A grease-filled gear case on a wheel drive needs its open side closed. The cover also holds the outer ends of two shafts. The datum is the wheel axis, with x toward the motor.

- The case's rim follows a 145 mm radius round the datum and 96 mm round the pinion at x = 280, joined by tangents.
- The rim has eight M6 threads and two 8 mm dowels, at x = -136.5 and 367.5.
- At the datum sits a shaft seal, 190 mm outside and 12 mm wide.
- At x = 180 is a 30 mm idler pin, which pushes sideways with up to 17 kN.
- At x = 280 is a needle bearing cup, 52 mm outside and 12 mm wide, which takes up to 10 kN the other way. Its position tolerance is 0.07 mm.
- The tyre, of 265 mm radius, runs 20 mm outside the rim's face.
- Grease is added with the cover on.
- 240 a year.

This lid is also a bearing plate, so position matters more than strength. I make it from 12 mm S355. That is the width of both seal and needle cup, so each gets a full seat, and it leaves 8 mm to the tyre.

The pear outline is laser cut. The seal seat, both shaft bores and the dowel holes are then cut in one set-up, because the needle cup must line up with a shaft held in the case. Its seat is 51.96 mm, tight enough to hold and size the thin cup.

The two shaft forces partly cancel. About 7 kN remains, and the dowels take it so that the screws needn't locate the cover.

Screw heads would come close to the tyre, so they sink into counterbores 6.5 mm deep. The grease nipple's M6 hole is at x = 275 and 55 mm to one side. That is 280 mm from the wheel axis, outside the tyre, so the nipple may stand proud.

The model, in FreeCAD:

```python
"""Case cover."""

import math
import FreeCAD as App
import Part
from FreeCAD import Vector


def polar(radius, angle, x=0):
    return x + radius * math.cos(math.radians(angle)), radius * math.sin(math.radians(angle))


def grid(xs, ys):
    return [(x, y) for x in xs for y in ys]


def both(size):
    return -size, size


CLEAR = {3: 3.4, 4: 4.5, 5: 5.5, 6: 6.6, 8: 9, 10: 11, 12: 13.5, 16: 17.5}
COUNTERBORE = {6: (11, 6.5), 16: (26, 17)}
SLIP = 0.05
TIGHT = 0.04
LEAD = 0.8
COVER_T = 12
GEAR_MODULE = 4
WHEEL_TEETH = 60
IDLER_TEETH = 30
PINION_TEETH = 20
IDLER_X = GEAR_MODULE * (WHEEL_TEETH + IDLER_TEETH) / 2
MOTOR_X = IDLER_X + GEAR_MODULE * (IDLER_TEETH + PINION_TEETH) / 2
CASE_R, CASE_NOSE_R, CASE_RIM = 145, 96, 17
COVER_SCREWS = [*(polar(CASE_R - CASE_RIM / 2, a) for a in (100, 153, 207, 260)), *(polar(CASE_NOSE_R - CASE_RIM / 2, a, MOTOR_X) for a in both(50)), *grid([140], both(113.5))]
COVER_DOWELS = [(CASE_RIM / 2 - CASE_R, 0), (MOTOR_X + CASE_NOSE_R - CASE_RIM / 2, 0)]
DOWEL_D = 8
IDLER_SEAT = 30
NIPPLE_AT = (MOTOR_X - 5, -55)
NEEDLE_CUP = (45, 52, 12)
SEAL_D = 190


def holes(shape, spots, d, depth, z):
    """Round holes that go down from a height."""
    for x, y in spots:
        shape = shape.cut(Part.makeCylinder(d / 2, depth, Vector(x, y, z - depth)))
    return shape


def counterbored(shape, spots, thread, depth, z):
    shape = holes(shape, spots, CLEAR[thread], depth, z)
    return holes(shape, spots, *COUNTERBORE[thread], z)


def pear():
    """The gear case's outline round axle and pinion."""
    big, small, lean = CASE_R, CASE_NOSE_R, math.degrees(math.acos((CASE_R - CASE_NOSE_R) / MOTOR_X))
    big_top, big_bottom = (Vector(*polar(big, a), 0) for a in (lean, -lean))
    small_top, small_bottom = (Vector(*polar(small, a, MOTOR_X), 0) for a in (lean, -lean))
    return Part.Face(Part.Wire([
        Part.Arc(big_top, Vector(-big, 0, 0), big_bottom).toShape(),
        Part.LineSegment(big_bottom, small_bottom).toShape(),
        Part.Arc(small_bottom, Vector(MOTOR_X + small, 0, 0), small_top).toShape(),
        Part.LineSegment(small_top, big_top).toShape(),
    ]))


def bored(shape, spot, d, high, low=0):
    """A bore with its lead-in at the top."""
    shape = shape.cut(Part.makeCylinder(d / 2, high - low, Vector(*spot, low)))
    return shape.cut(Part.makeCone(d / 2, d / 2 + LEAD, LEAD, Vector(*spot, high - LEAD)))


COVER_BORES = [((0, 0), SEAL_D), ((IDLER_X, 0), IDLER_SEAT), ((MOTOR_X, 0), NEEDLE_CUP[1] - TIGHT)]

cover = pear().extrude(Vector(0, 0, COVER_T))
for spot, d in COVER_BORES:
    cover = bored(cover, spot, d, COVER_T)
cover = counterbored(cover, COVER_SCREWS, 6, COVER_T, COVER_T)
cover = holes(cover, COVER_DOWELS, DOWEL_D + SLIP, COVER_T, COVER_T)
cover = holes(cover, [NIPPLE_AT], 6, COVER_T, COVER_T)

result = cover
Part.show(result)
```
